A swivel caster hangs under a steel plate that juts forward from a 60 mm box beam. The plate alone is too weak; please design the stiffener for its two side edges.

Datum is the top edge of the beam's front face, taken as sharp; the beam's corners are in fact rounded to 8 mm. The plate is 10 mm thick, lies on the beam's top, is 110 mm wide and reaches 150 mm forward, with 12 mm corner radii. The caster's swivel axis is 95 mm forward, midway between the edges, and its contact point trails by 25 mm all round. Its twin wheels are 100 mm across, 62 mm wide overall, and their tops come to 33 mm below the datum. They must swivel freely.

The wheels push up with 4 kN at the hardest laden braking. Everything is welded steel. There are two such plates in a robot, so we need 2,000 stiffeners a year.

With the caster trailing forward, 4 kN acts 120 mm from the beam: 480 Nm. The bare plate, 110 × 10 mm, would see 262 MPa at the beam's face, too much for a welded joint that is loaded at every stop. Depth is what helps. Two upright ribs of 8 mm S355, 57 mm high at the beam, bring that to 55 MPa just ahead of the beam, even without the plate's help. The beam's rounded corner leaves only the lower 44 mm of each rib's end to weld to it. Alone, those 44 mm would see 93 MPa; together with the plate, which must be welded to the beam's top, they see 32 MPa.

Each rib is a laser-cut wedge that stands against the plate's side edge. Its top ends at half the plate's thickness, which leaves a step for the weld. It runs 138 mm forward and stops where the plate's corner starts to round.

The bending moment falls toward the tip, so the lower edge rises from 52 to 8 mm below the datum. Beside the swivel axis it is already 11 mm above the wheels' tops. Within 60 mm of the beam it dips below them, but there, at the rib's own height, the swivelling wheels stay at least 18 mm short of it. Lower down they swing under its slanted edge and still keep 9 mm away, so they pass at every angle. Both edges take the same part.

The part in CadQuery (millimetres):

```python
"""Caster rib. Drawn from the top of the rocker beam's front face; its lower edge clears the swivelling wheels."""

import cadquery as cq

CASTER_Y = 500
CASTER_PLATE = (110, 190)
CASTER_PLATE_T = 10
ROCKER_BEAM_Y = -375
ROCKER_BEAM = 60
CASTER_RIB_T, CASTER_RIB_FOOT, CASTER_RIB_TIP = 8, 52, 8

reach, top = CASTER_Y + CASTER_PLATE[0] / 2 - 12 + ROCKER_BEAM_Y - ROCKER_BEAM / 2, CASTER_PLATE_T / 2

result = (
    cq.Workplane("XY")
    .polyline([(0, -CASTER_RIB_FOOT), (0, top), (-reach, top), (-reach, -CASTER_RIB_TIP)])
    .close()
    .extrude(CASTER_RIB_T)
)
```
